Operators start and reset a mobile robot at a small desk on its deck. It needs a housing that faces a standing person. Datum: its middle on the deck, x to the right, y to the back.

- Touch screen: bezel 62 x 56 x 3 mm; body 54 x 48 mm, 14 mm deep behind the bezel; it snaps behind a 3 mm wall.
- Two push buttons with M12 threads 12 mm long, nuts 2.5 mm high, heads 15 and 18 mm across.
- Deck: M4 threads at (-9, 0) and (27, 0), and a 12 mm cable hole at (9, 10).
- To the left stands a round foot, 150 mm across, centred at (-124, 1). To the right is a stop button, 48 mm across, at (84, -22).
- The robot's arm passes 90 mm above the deck.
- No screws may show.
- Indoor use, firm finger pressure, 100 a year.

At 100 a year a mould for a hollow wedge with a recess and several openings does not pay, so I have it sintered in PA12, dyed black. Loose powder leaves through the screen's opening.

The face is tilted by 35° toward the operator. The housing is 92 mm wide, which fits between foot and stop button, and 66 mm deep. It rises from 18 mm to 61.5 mm at its rounded back edge, 28.5 mm under the arm. The housing clears the arm, but an operator's hand does not: it needs 100 mm, and even the bare deck leaves only 90. So the arm can trap a hand at the screen or the buttons, and a lower housing would not cure that. Nor would I rely on a limit to the arm's force. A clamped hand may take 140 N; at the buttons, 91 mm from the axis that the arm swings about, that is 13 N m, a tenth of the 135 N m that its drive gives, and too little to tell surely from the friction in its gear. So the lead engineer must choose before the robot is used: raise the arm by 72 mm, so that it passes 100 mm above the housing, or add a safety sensor that stops the arm before a hand can reach the console, and lets it start only once the operator has stepped back. I would take the sensor, as it leaves arm and deck as they are.

Walls are 3 mm, but the face is 6 mm. The screen's bezel sinks 3 mm into it, and the 3 mm left behind is what its springs snap over. The buttons sit one above the other on the left, in 12.4 mm holes; face and nut take 8.5 of their 12 mm of thread.

Both deck screws lie under the screen's opening. They are tightened through it, and the screen then hides them.

CAD program (OpenSCAD, mm):

```openscad
// Console.

$fn = 96;

CONSOLE_W = 92;
CONSOLE_D = 66;
CONSOLE_TILT = 35;
SCREEN_W = 62;
SCREEN_H = 56;
SCREEN_OFF = 9;
BEZEL_T = 3;
CONSOLE_WALL = 3;
CLEAR_4 = 4.5;
EDGE_R = 3;
eps = 0.01;

CONSOLE_FACE_Z = 18 + CONSOLE_D / 2 * tan(CONSOLE_TILT);
CONSOLE_SCREWS = [for (x = [-18, 18]) [SCREEN_OFF + x, 0]];
CONSOLE_HOLE = [SCREEN_OFF, 10];
CONSOLE_BUTTONS = [for (y = [-20, 10]) [-33, y]];

module bore(d, depth) {
    translate([0, 0, -depth])
        cylinder(d = d, h = depth + eps);
}

// Rectangular pocket, sunk from z = 0
module pocket(w, h, depth) {
    translate([-w / 2, -h / 2, -depth])
        cube([w, h, depth + eps]);
}

module console_section(inset) {
    slope = tan(CONSOLE_TILT);
    half = CONSOLE_D / 2 - inset;
    middle = CONSOLE_FACE_Z - 2 * inset / cos(CONSOLE_TILT);
    polygon([
        [-half, inset],
        [half, inset],
        [half, middle + half * slope],
        [-half, middle - half * slope]
    ]);
}

// Outer section: rounded along the top, square at the base
module console_outline() {
    offset(r = EDGE_R) offset(delta = -EDGE_R) console_section(0);
    translate([-CONSOLE_D / 2, 0])
        square([CONSOLE_D, 2 * EDGE_R]);
}

difference() {
    rotate([90, 0, 90])
        linear_extrude(CONSOLE_W, center = true)
            console_outline();
    rotate([90, 0, 90])
        linear_extrude(CONSOLE_W - 2 * CONSOLE_WALL, center = true)
            console_section(CONSOLE_WALL);

    // Screen and buttons, in the tilted face
    translate([0, 0, CONSOLE_FACE_Z]) rotate([CONSOLE_TILT, 0, 0]) {
        translate([SCREEN_OFF, 0, 0]) {
            pocket(SCREEN_W + 0.6, SCREEN_H + 0.6, BEZEL_T);
            pocket(SCREEN_W - 7.4, SCREEN_H - 7.4, 2 * CONSOLE_WALL + 0.1);
        }
        for (p = CONSOLE_BUTTONS)
            translate(p) bore(12.4, 2 * CONSOLE_WALL + 0.1);
    }

    // Screws and cable hole, in the floor
    translate([0, 0, 3.5]) {
        for (p = CONSOLE_SCREWS)
            translate(p) bore(CLEAR_4, 4);
        translate(CONSOLE_HOLE) bore(12, 4);
    }
}
```
